- Ties a pull cord to a satellite's safety pin and stops the pin at its full depth.
- Datum: the pin's shoulder, 2.5 mm across. From it a tail stands out, 2 mm across and 4 mm long.
- The cord is 1.4 mm thick and comes straight from outside.
- The pin's guide has a 2.6 mm bore with a 0.3 mm, 45° chamfer at its mouth. With the pin home, the shoulder lies at the bottom of that chamfer.
- The deployer's limit is 7.8 mm out from the shoulder.
- A solar panel's edge passes 1.7 mm above the pin's axis, from 0.3 to 1.9 mm out from the shoulder.
- The pin is pulled by hand against a ball that presses on it with 4 to 9 N.
- Ten a year.

One ferrule, crimped at both ends, grips the tail and the cord without a knot.

It is 3 mm across, so it passes 0.2 mm below that edge. I turn it 7.4 mm long, 0.4 mm inside the deployer's limit, because crimping lengthens it: the squeezed metal also flows lengthwise. That leaves room for growth of 5.4%; at 7.7 mm long, only 0.1 mm would be left, and growth of 1.3% would use that up. A 2 mm bore, 4 mm deep, takes the whole tail. The other 3.4 mm is bored 1.5 mm for the cord.

Outer edges are chamfered 0.2 mm. On the pin's side this leaves an end face 2.6 mm across, which matches the guide's chamfer: the sleeve seats in the cone and stops the pin there. The crimp over the tail starts 2 mm out from the shoulder, so that it spoils neither this seat nor the gap under the panel.

I turn it from 6061-T6 bar, drilled from both ends. The walls of 0.5 and 0.75 mm are thin enough for a hand crimping tool, but T6 is too hard for it: closing the cord's bore from 1.5 to 1.1 mm stretches the outside of the thicker wall by about 25%, and T6 breaks at 12 to 17%. So I anneal the turned sleeves before crimping: 2 to 3 hours at 415 °C, then down to 260 °C by no more than 30 °C an hour.

CAD program (CadQuery, mm):

```python
"""Pin sleeve. Crimped over the pin's tail and the cord's end."""

import cadquery as cq

EDGE_BREAK = 0.2
PIN_TAIL_D, PIN_TAIL = 2, 4
PIN_SLEEVE_D, PIN_SLEEVE_L = 3, 7.4  # before crimping, which lengthens it: 0.4 short of the deployer's limit, which lies 7.8 out from the pin's shoulder at z = 0
CORD_BORE = 1.5

ferrule = (
    cq.Workplane("XY")
    .circle(PIN_SLEEVE_D / 2)
    .extrude(PIN_SLEEVE_L)
    .edges("%CIRCLE")
    .chamfer(EDGE_BREAK)
    .faces("<Z")
    .workplane()
    .cboreHole(CORD_BORE, PIN_TAIL_D, PIN_TAIL)
)

result = ferrule
```
